A motor housing has to rock between two side plates as it drives a landing leg. Design the pin it hangs on.
- The housing is 14 mm wide and centred, with a 3 mm reamed hole.
- The plates' inner faces are 8 mm either side of the centre; each plate is 3 mm thick, with a 3 mm hole.
- Loose washers with a 3.1 mm bore fill the gaps.
- The motor pushes and pulls with up to 650 N across the pin.
- The housing rocks by just over 2 degrees on each swing of the leg.
- The pin must stay in through vibration, yet come out at the field without a press.
- There is 15 mm of room either side of the centre.
- Expect damp grass. 1,000 are needed a year.

Bending decides this pin, not shear. With the housing's load spread evenly over 14 mm and the plates' reactions 9.5 mm from the centre, 650 N gives 325 × (9.5 − 3.5) = 1,950 N mm. On a 2.96 mm pin that is about 770 MPa, too much for soft stainless. So it is 420 steel, hardened to 48 HRC, which also resists wear and damp.

The pin is turned, then ground after hardening. At 2.96 mm it turns freely in the 3 mm holes and pushes out by hand.

An E-clip at each end keeps it in. The grooves are 1.9 mm in diameter and 0.55 mm wide, and start 0.05 mm outside the plates, so the clips hold the pin without squeezing the frame. They lie beyond the loaded length, so they don't weaken it. The pin is 25.2 mm long, which leaves 1 mm of steel outside each groove.

The part in OpenSCAD (millimetres):

```openscad
// Tail pin.

$fn = 96;

FRAME_GAP = 16;
WALL = 3;
TAIL_HOLE = 3;
TAIL_PIN_D = TAIL_HOLE - 0.04;
TAIL_PIN_LENGTH = 25.2;
CLIP_GROOVE_D = 1.9;
CLIP_T = 0.5;
CLIP_GROOVE_W = CLIP_T + 0.05;
CLIP_X = FRAME_GAP / 2 + WALL + 0.05;
SMALL_EDGE = 0.2;

module pin_profile() {
    r = TAIL_PIN_D / 2;
    h = TAIL_PIN_LENGTH / 2;
    polygon([
        [0, -h],
        [r - SMALL_EDGE, -h],
        [r, -h + SMALL_EDGE],
        [r, h - SMALL_EDGE],
        [r - SMALL_EDGE, h],
        [0, h]
    ]);
}

module clip_groove() {
    translate([CLIP_GROOVE_D / 2, CLIP_X])
        square([TAIL_PIN_D, CLIP_GROOVE_W]);
}

rotate_extrude()
    difference() {
        pin_profile();
        clip_groove();
        mirror([0, 1]) clip_groove();
    }
```
